- Purpose: a warning sign for a model road scene, made for school desks.
- It stands upright in a slot 13.92 x 2.42 mm, cut through a base 2.5 mm thick; a trial cut on each batch of sheet sets the slot's fit. Pupils push it in by hand and pull it out again to pack.
- The face is a triangle, at least 35 mm wide, for a printed pictogram. It must be seen over model cars 25.5 mm high.
- Total height above the base: up to 100 mm.
- Loads: its own weight and light touches. No sharp points, as children handle it.
- Four go into each kit, 12,000 a year.

A flat figure with a printed face suits sheet stock: the plywood is printed first, then lasered to outline. At 2.5 thick it fits the slot directly.

The face is 40 wide. It starts 51 above the base, about twice the cars' height, and ends near 90. For a child's hand, the triangle's tip is rounded to 2.5 and its shoulders to 3; the square corners under the face are eased by 0.5.

A stem 10 wide carries the face and keeps the view beneath it open. Below 13 it widens into a foot 29 across, which rests on the base either side of the slot and steadies the sign against sideways touches.

The foot's tab is 14 long, a push fit with small lead-ins at its corners, and ends flush with the base's underside. Front to back only the tab holds it, so a hard knock tips the sign out.

The part in build123d (millimetres):

```python
"""Sign, drawn flat with its printed face up (+z): y is the height above the base, whose top is at y = 0."""

from build123d import *

T = 2.5                       # basswood plywood
TAB_LEAD = 0.4                # lead-in at the tabs' corners
SIGN_TAB = 14
SIGN_FOOT, SIGN_STEM, SIGN_PLATE, SIGN_APEX = (29, 16, 13), 10, (40, 51, 57), 93


def outline(*corners):
    """A polygon, anticlockwise; a third number rounds that corner."""
    with BuildSketch() as shape:
        Polygon(*[c[:2] for c in corners], align=None)
        for x, y, radius in (c for c in corners if len(c) == 3):
            fillet(shape.vertices().sort_by_distance((x, y, 0))[0], radius)
    return shape.sketch


def mirrored(*right_half):
    """The corners of a symmetric outline, from those of its right half."""
    return [*right_half, *[(-c[0], *c[1:]) for c in reversed(right_half) if c[0]]]


def tab(x, y, length, turn=0):
    """It points along +y before it is turned."""
    with Locations(Pos(x, y) * Rot(0, 0, turn)):
        Polygon(*mirrored((length / 2, -T / 2), (length / 2, T / 2 - TAB_LEAD), (length / 2 - TAB_LEAD, T / 2)), align=None)


(foot, neck, foot_h), (plate, under, shoulder) = SIGN_FOOT, SIGN_PLATE
with BuildPart() as piece:
    with BuildSketch():
        add(outline(*mirrored((foot / 2, 0), (foot / 2, 1, 1), (neck / 2, foot_h, 1), (SIGN_STEM / 2, foot_h), (SIGN_STEM / 2, under),
                              (plate / 2, under, 0.5), (plate / 2, shoulder, 3), (0, SIGN_APEX, 2.5))))
        tab(0, -T / 2, SIGN_TAB, 180)
    extrude(amount=T)

result = piece.part
```
